A 150 kg tracked mower runs on four unsprung pairs of road wheels a side, and this member holds their axles in line. Measured forward from the rear axle, the axles lie at 0, 230, 430 and 660 mm in bosses of 19.9 mm diameter, with the paired wheels' facing sides 51 mm apart and the track's guides passing 34 mm below the axles and turning up round the first and last at that radius; 30 mm square arms reach it from the inner side at 87 and 565 mm, centred 5 mm above the axles, 20 mm square braces land on its top at the same stations, and a 3 mm gusset stands across its top at 70 mm. The whole weight, 1,470 N, may come on any one axle, in wet grass and soil, and 200 are needed a year.

The beam must carry 1,470 N at any axle and still fit between the wheels. A 40 × 40 × 2 mm square tube in S235 leaves 5.5 mm to the wheels on each side and 14 mm to the track's guides below. Its flat sides also suit the arms and braces, which are welded on.

The worst load is on the second axle, between the arms: 1,470 × 143 × 335 / 478 = 147 N m. With a section modulus of about 3,300 mm³ that is 45 MPa, far below the steel's 235 MPa.

The tube is sawn to 704 mm and drilled across with four 20 mm holes for the bosses. The holes lie at mid-height of the side walls, where bending stress is lowest, so they cost little strength. The ends run 22 mm past the outer axles, which leaves 12 mm of wall beyond each hole for the boss's weld. They can't run much further: at the rear, where the guides turn up round the axle, the tube's lower edge reaches √(22² + 20²) = 29.7 mm from the axle, which leaves 4.3 mm to the guides.

The model, in CadQuery:

```python
"""Wheel beam, along z from its rear end, which lies 22 mm behind the rear axle; the axles run along x."""

import cadquery as cq

BEAM = 40
WALL = 2
TUBE_R = 4
ROAD_Y = (-405, -175, 25, 255)
BOSS_HOLE = 20
BEAM_OVER = 22
BEAM_HOLES = [BEAM_OVER + y - ROAD_Y[0] for y in ROAD_Y]
size = BEAM
length = BEAM_HOLES[-1] + BEAM_OVER

bore = (
    cq.Workplane("XY")
    .box(size - 2 * WALL, size - 2 * WALL, length, centered=(True, True, False))
    .edges("|Z")
    .fillet(TUBE_R - WALL)
)
holes = (
    cq.Workplane("YZ", origin=(-size / 2, 0, 0))
    .pushPoints([(0, z) for z in BEAM_HOLES])
    .circle(BOSS_HOLE / 2)
    .extrude(size)
)
piece = (
    cq.Workplane("XY")
    .box(size, size, length, centered=(True, True, False))
    .edges("|Z")
    .fillet(TUBE_R)
    .cut(bore)
    .cut(holes)
)

result = piece
```
